A gear puller's ram pushes on the end of a shaft with up to 198 kN, from oil at 700 bar. All positions run forward from the cylinder's floor.

- The bore is 60 mm. Its foot is relieved to 60.6 mm over the first 4.5 mm and ends in a 4 mm radius. A nut within 17.4 mm diameter stands 1.6 mm up from the middle of the floor.
- The gland's rear face is at 165 mm and its bore is 45.2 mm. The cylinder's mouth is at 179 mm, and the ram should end there when home.
- Stroke 111 mm, with a firm stop at its end.
- The return spring, 50.4 mm inside and 57.6 mm outside, must keep 37 mm of room at full stroke.
- Push-in bars have a 27.8 mm spigot, 32 mm long, and a 40 mm shoulder. An open wire ring, 29 mm across when free, sits 26 to 28 mm from that shoulder and must hold the bar home.
- Rod exposed to grit. 1,000 a year.

Piston and rod are one piece, turned from 42CrMo4, induction hardened, ground and hard chromed against grit.

The head is 17 mm long and 59.8 mm across. It carries grooves for a guide ring and a PTFE seal, with a step behind the seal for a back-up ring. Its rear edge is coned to clear the bore's radius, and a 20 mm recess, 3 mm deep, clears the nut.

The rod is 45 mm. To keep the spring's room at full stroke, a 49.5 mm shoulder ends 54 mm from the floor and meets the gland after 111 mm, inside the spring.

The front is bored 28 mm for the spigot, 34 mm deep, so the bar seats on its shoulder and not on its tip. A groove with a 30 degree ramp lets the wire ring draw the bar home. At the groove the rod's section is 930 mm², and 198 kN gives 213 MPa. A 3 mm cross hole lets out air trapped under the bar.

The part in CadQuery (millimetres):

```python
"""Ram, pointing forward along z. The cylinder's floor is at z = -10."""

from math import radians, tan
import cadquery as cq

MOUTH = 169
BORE = 60
FLOOR = -10
STROKE = 111
FOOT_R = 4
GLAND_T = 14
RAM_D, RAM_PLAY = 45, 0.2
PISTON_T, STOP_D, HOLLOW_D, HOLLOW = 17, 49.5, 27, FLOOR + 17
RECESS_D, RECESS = 20, FLOOR + 3  # room in the piston for the nut on the cylinder's floor
GUIDE_T = 1.55
GUIDE_W = 5.6
PISTON_GUIDE = FLOOR + 2.8
SEAL_ROOT, SEAL_GROOVE, SEAL_AT = 49, 4.2, FLOOR + 9.2  # ISO 7425-1 groove section for a PTFE seal, which drags about 60 N
STEP_D, STEP_AT = 56, SEAL_AT + SEAL_GROOVE  # a scarf-cut back-up ring lies in a step behind the seal and shuts the gap to the bore
RAM_VENT_D, RAM_VENT_AT = 3, 25  # lets the air under the bar out to the spring's room
PISTON, GLAND = FLOOR + PISTON_T, MOUTH - GLAND_T
RAM_STOP = GLAND - STROKE
SOCKET_D = 28
SPIGOT_L = 32
GRIP_GROOVE = 2
DETENT_D = 29
CATCH_RAMP = 30
CATCH_END = 1.5
SPIGOT = MOUTH - SPIGOT_L
GRIP_AT = SPIGOT + 4
RAMP_AT = GRIP_AT + CATCH_END - (DETENT_D - SOCKET_D) / 2 / tan(radians(CATCH_RAMP))
BACKUP_T = 1.5
RAM_OUTSIDE = [
    (BORE / 2 - FOOT_R, FLOOR), ((BORE - RAM_PLAY) / 2, PISTON_GUIDE - 0.3), ((BORE - RAM_PLAY) / 2, PISTON), (STOP_D / 2, PISTON),
    (STOP_D / 2, RAM_STOP), (RAM_D / 2, RAM_STOP), (RAM_D / 2, MOUTH - 1), (RAM_D / 2 - 0.4, MOUTH)]
RAM_SOCKET = [(SOCKET_D / 2 + 1, MOUTH), (SOCKET_D / 2, MOUTH - 3), (SOCKET_D / 2, SPIGOT - 2), (HOLLOW_D / 2, SPIGOT - 2), (HOLLOW_D / 2, HOLLOW)]
RAM_CATCH = [(SOCKET_D / 2, RAMP_AT - GRIP_GROOVE), (DETENT_D / 2, RAMP_AT - GRIP_GROOVE), (DETENT_D / 2, RAMP_AT), (SOCKET_D / 2, GRIP_AT + CATCH_END)]


def turned(points):
    """The solid of a closed (radius, z) profile, revolved about the z axis."""
    return cq.Workplane("XZ").polyline(points).close().revolve(360, (0, 0, 0), (0, 1, 0))


def to_axis(points):
    """The profile closed on the axis."""
    return [(0, points[0][1]), *points, (0, points[-1][1])]


def band(d1, d2, z, width):
    """A ring or groove between two diameters."""
    return turned([(d1 / 2, z), (d2 / 2, z), (d2 / 2, z + width), (d1 / 2, z + width)])


vent = cq.Workplane("YZ", origin=(0, 0, RAM_VENT_AT)).circle(RAM_VENT_D / 2).extrude(STOP_D / 2)

ram = (
    turned(to_axis(RAM_OUTSIDE + RAM_SOCKET))
    .cut(band(BORE - 2 * GUIDE_T, BORE, PISTON_GUIDE, GUIDE_W))
    .cut(band(SEAL_ROOT, BORE, SEAL_AT, SEAL_GROOVE))
    .cut(band(STEP_D, BORE, STEP_AT, BACKUP_T))
    .cut(band(0, RECESS_D, FLOOR, RECESS - FLOOR))
    .cut(turned(RAM_CATCH))
    .cut(vent)
)

result = ram
```
